A robot's stand has four upright legs of 100 × 100 × 4 mm square steel tube, and each needs a foot that ties it to a concrete floor with M16 anchors. The leg is welded on centrally and is closed at its upper end; the foot may reach up to 120 mm to each side of the leg's centre. When the arm brakes hard, one leg pulls up or pushes down with about 6 kN. The anchors are set with a socket wrench after the stand is in place, indoors. 1,600 feet are needed a year.

The foot has to spread 6 kN to anchors that a wrench can reach beside the leg. A flat S235 plate, 180 × 180 × 12 mm, does this. It welds to the tube and is laser-cut with all its holes in one step.

The four 18 mm holes lie at ±68 mm, in the corners. From a hole's centre to the leg's rounded corner is 29 mm, which leaves room for the weld and a socket. The edge keeps 13 mm of metal outside each hole.

Two anchors beyond one leg face carry 1.5 kN each, 18 mm out. That bends the plate with 54 N m, and over 180 × 12 mm the stress is 12.5 MPa. Thickness thus serves flatness under the weld more than strength.

A 14 mm hole in the middle vents the leg, which would otherwise be sealed by its welds. The corners are rounded by 12 mm.

The model, in FreeCAD:

```python
"""Pedestal shoe."""

import FreeCAD as App
import Part
from FreeCAD import Vector


def corners(w, h, x=0, y=0):
    return [(x + i * w / 2, y + j * h / 2) for i, j in ((1, -1), (1, 1), (-1, 1), (-1, -1))]


def disc(d, x=0, y=0):
    return x, y, d / 2


SHOE_T, SHOE_OUTLINE = 12, (180, 180, 12)
SHOE_HOLES = [disc(18, *p) for p in corners(136, 136)] + [disc(14)]  # floor anchors and the leg's vent

w, h, r = SHOE_OUTLINE
thickness = SHOE_T
cutouts = SHOE_HOLES

piece = Part.makeBox(w, h, thickness, Vector(-w / 2, -h / 2, 0))
upright = [e for e in piece.Edges if abs(e.CenterOfMass.z - thickness / 2) < 0.01]
piece = piece.makeFillet(r, upright)

piece = piece.cut([Part.makeCylinder(radius, thickness, Vector(x, y, 0)) for x, y, radius in cutouts])

result = piece
Part.show(result)
```
